A 3D printer's power supply stands on end behind an upright of the frame, on a ledge, and two of these pieces tie it to the upright, one 119 mm above the other. With five printers a year that makes ten. The supply's outer face is flush with the upright's. Starting from the upright's slot, which takes an M5 nut, the supply's M4 thread, 5 mm deep, lies 30.5 mm to the rear at the same height. The supply weighs 0.63 kg, with its middle 70 mm behind the slot, and has to stay put when someone lifts the printer by its frame.

Both faces are flush, so a flat bar with two holes does the job. It is printed flat in solid PETG, which puts the layers in the plane of the load.

The load is small. If the ledge carried nothing, the supply's 6.2 N at 70 mm would make 0.43 N m, and two links 119 mm apart hold that with 3.6 N each, pulling and pushing along their length. They would also share the weight itself, 3.1 N across each link.

The link is 7 mm thick. Both screws clamp 4 mm of it, and their heads lie in 3 mm counterbores, so neither head stands out of the link. An M4 x 8 screw then enters the supply by 4 mm and can't bottom in its 5 mm thread.

The bar is 22 mm wide round the M4 screw and 26 mm at the upright, where it bears on the full 20 mm of the profile's face. The outer edges are chamfered by 1.2 mm.

The part in build123d (millimetres):

```python
"""Supply link. Its origin lies on the slot screw, at the upright's face; x points to the printer's rear, and z (UP here) out of that face."""

from build123d import *

FRONT, REAR, RIGHT, LEFT, UP, DOWN = (Vector(v) for v in ((1, 0, 0), (-1, 0, 0), (0, 1, 0), (0, -1, 0), (0, 0, 1), (0, 0, -1)))
CUT = Mode.SUBTRACT
CELL = 20
CLAMP = 4
M4_FREE = 4.5
M5_FREE = 5.5
M5_HEAD = 9.5
LINK_SPAN = 30.5
LINK_R = 11
LINK_T = 7


def place(at, z=UP, x=None):
    """Puts a piece's origin at a point, with its z axis along z and its x axis along x."""
    return Plane(Vector(at), x_dir=x, z_dir=z).location


def boss(at, way, d, length, mode=Mode.ADD):
    with Locations(place(at, way)):
        Cylinder(d / 2, length, align=(Align.CENTER, Align.CENTER, Align.MIN), mode=mode)


def bore(at, way, d, depth, lead_in=0.0):
    boss(at, way, d, depth, CUT)
    if lead_in:
        with Locations(place(at, way)):
            Cone(d / 2 + lead_in, d / 2, lead_in, align=(Align.CENTER, Align.CENTER, Align.MIN), mode=CUT)


def slot_screw_hole(on_bar, out, clamp=CLAMP, room=20):
    """The hole for a slot screw, from the bar's face outward, with room for its head."""
    bore(on_bar, out, M5_FREE, clamp)
    bore(Vector(on_bar) + out * clamp, out, M5_HEAD, room)


with BuildPart() as link:
    with BuildSketch() as outline:
        RectangleRounded(CELL, 2 * LINK_R + 4, 5)
        with Locations((LINK_SPAN / 2 + 3, 0)):
            SlotCenterToCenter(LINK_SPAN - 6, 2 * LINK_R)
    extrude(amount=LINK_T)
    chamfer(link.faces().sort_by(Axis.Z)[-1].edges(), 1.2)
    slot_screw_hole((0, 0, 0), UP)
    bore((LINK_SPAN, 0, 0), UP, M4_FREE, LINK_T)
    bore((LINK_SPAN, 0, CLAMP), UP, 8.2, LINK_T)

result = link.part
```
